The plastic lid of a 60 mm square terminal box on a machine must seal on its metal base against dust, splashing water and some oil, and is taken off for wiring. From the box's centre, four screws stand at (±25.5, ±25.5), each in an 8 mm round stand-off that holds the gap at 1.2 mm; the lid's wall is 2.5 mm thick and the base's rim 3.5 mm wide, both from the outer edge inward, and round each screw they widen to columns of 6 mm radius in the lid and 7 mm in the base. Yearly need: 3,000.

The screw holes would be four more leaks if the seal ran outside them. So the frame passes inside the screws: a 59.4 mm square with a notch at each corner, rounded about the screw's centre. Water that creeps down a screw then stays outside, and no hole needs a seal of its own.

The frame is 3.2 mm wide all the way round. The lid presses about 2.2 mm of it along the sides and 1.7 mm round the columns, which is the narrowest place. The notches clear the stand-offs by 0.3 mm, so no rubber is pinched under them.

Nitrile sheet of 1.5 mm stands oil, and the stand-offs stop its squeeze at 20 percent, however hard the screws are turned. It is a flat shape, cut in one stroke on a steel-rule die.

The part in build123d (millimetres):

```python
"""Lid gasket."""

from build123d import *

GASKET_T = 1.5
BOX_W = 60
BOX_CORNER = 4.5
BOX_SCREW_PITCH = BOX_W - 2 * BOX_CORNER
RIM_W = 3.5
STANDOFF_R = 4


def notched_square(inset, notch_r):
    """Corners (x, y, radius) of a square that passes inside the four screws."""
    side, notch = BOX_W / 2 - inset, BOX_SCREW_PITCH / 2 - notch_r
    corners = [(side, notch, 0.6), (notch, notch, notch_r), (notch, side, 0.6)]
    for _ in range(9):
        x, y, radius = corners[-3]
        corners.append((-y, x, radius))
    return corners


LID_GASKET = notched_square(0.3, STANDOFF_R + 0.3), notched_square(RIM_W, STANDOFF_R + RIM_W)

with BuildPart() as gasket:
    with BuildSketch() as frame:
        for corners, mode in zip(LID_GASKET, (Mode.ADD, Mode.SUBTRACT)):
            Polygon(*[corner[:2] for corner in corners], align=None, mode=mode)
            for x, y, radius in corners:
                fillet(frame.vertices().sort_by_distance((x, y, 0))[0], radius)
    extrude(amount=GASKET_T)

result = gasket.part
```
